Carries a floor scrubber's brush plate from a tilting ring. Heights are from the level pin axis.

- Inside sits a plastic ring, 71.26 mm outside and 16 mm high, centred on the pin axis. It takes two opposed 8 x 20 mm spring pins, which must reach in to a radius of 24 mm and be held by this part.
- The tilt about those pins is 3° each way and must stop there, ring against this part. The ring itself tilts by 3° about a level axis at right angles to them.
- Outside and below is a 4 mm steel brush plate with an 88.3 mm hole, its faces 8 and 12 mm below the axis. The brush's back lies against its underside.
- A fixed water spout crosses above, its underside 16 mm over the axis, and pours inward at a radius of 32 mm.
- Torque: 28 Nm peak. Constantly wet.
- Two per machine, 600 a year.

The stop sets the bore. The ring's edge, tilted by 3°, reaches 35.63 cos 3° + 8 sin 3° = 36.0 mm, so the bore is 72 mm.

The outside is 88 mm. It drops into the brush plate with 0.15 mm all round for the weld, and the 20 mm pins end flush with it. The 8 mm wall between grips them: at peak torque each carries 28,000 / (2 x 29.8) = 470 N, and with the prying about 63 MPa at the edge of its hole. S235 is ample.

The cup is 24 mm high. It ends flush with the plate's underside, so that the brush's back lies flat, and rises 12 mm over the pins. With both tilts together the rim lifts by about 3.2 mm and still passes under the spout. It is open below, so water runs on into the brush.

It is bored from heavy tube, parted off and reamed across in one line for both pins, then zinc-plated with the plate.

The part in build123d (millimetres):

```python
"""Gimbal cup. Heights here are from the floor: the pin axis lies at 102, along X."""

import math
from build123d import *

X = Vector(1, 0, 0)
Z = Vector(0, 0, 1)
CUT = Mode.SUBTRACT
ASIDE = Mode.PRIVATE


def rect(u0, u1, v0, v1, r=0):
    return [(u0, v0, r), (u1, v0, r), (u1, v1, r), (u0, v1, r)]


def outline(plane, corners, grow=0):
    """A sketch through corners (u, v, radius), offset outward by grow."""
    pts = [Vector(p[0], p[1]) for p in corners]
    hand = math.copysign(1, sum(a.cross(b).Z for a, b in zip(pts, pts[1:] + pts[:1])))
    runs = []
    for k, p in enumerate(pts):
        a, b = (p - pts[k - 1]).normalized(), (pts[(k + 1) % len(pts)] - p).normalized()
        turn, out = math.atan2(a.cross(b).Z, a.dot(b)), (a + b).cross(Z).normalized() * hand
        convex = math.copysign(1, turn * hand)
        r = max((corners[k][2] if len(corners[k]) > 2 else 0) + grow * convex, 0)
        p, leg = p + out * (grow / math.cos(turn / 2)), r * abs(math.tan(turn / 2))
        runs.append([p - a * leg, p - out * (convex * r * (1 / math.cos(turn / 2) - 1)), p + b * leg] if leg > 1e-6 else [p])
    edges = []
    for run, after in zip(runs, runs[1:] + runs[:1]):
        if len(run) == 3:
            edges.append(Edge.make_three_point_arc(*run))
        if (after[0] - run[-1]).length > 1e-6:
            edges.append(Edge.make_line(run[-1], after[0]))
    return plane * Face(Wire(edges))


def rod(at, along, d, length, mode=Mode.ADD):
    solid = Solid.make_cylinder(d / 2, length, Plane(at, z_dir=along))
    return solid if mode == ASIDE else add(solid, mode=mode)


def bore(at, along, d, length):
    rod(at, along, d, length, CUT)


def turned(profile, at=(0, 0, 0), along=Z, mode=Mode.ADD):
    """A profile of (radius, height, corner radius) revolved about its axis."""
    place = Plane(at, z_dir=along)
    solid = Solid.revolve(outline(Plane(at, place.x_dir, -place.y_dir), profile), 360, Axis(at, along))
    return solid if mode == ASIDE else add(solid, mode=mode)


BRUSH_TOP = 90
GIMBAL_Z = 102
CUP_D = (88, 72)
CUP_RIM = 114
GIMBAL_PIN = (8, 20)

with BuildPart() as p:
    turned(rect(CUP_D[1] / 2, CUP_D[0] / 2, BRUSH_TOP, CUP_RIM))
    bore((-CUP_D[0], 0, GIMBAL_Z), X, GIMBAL_PIN[0], 2 * CUP_D[0])

result = p.part
```
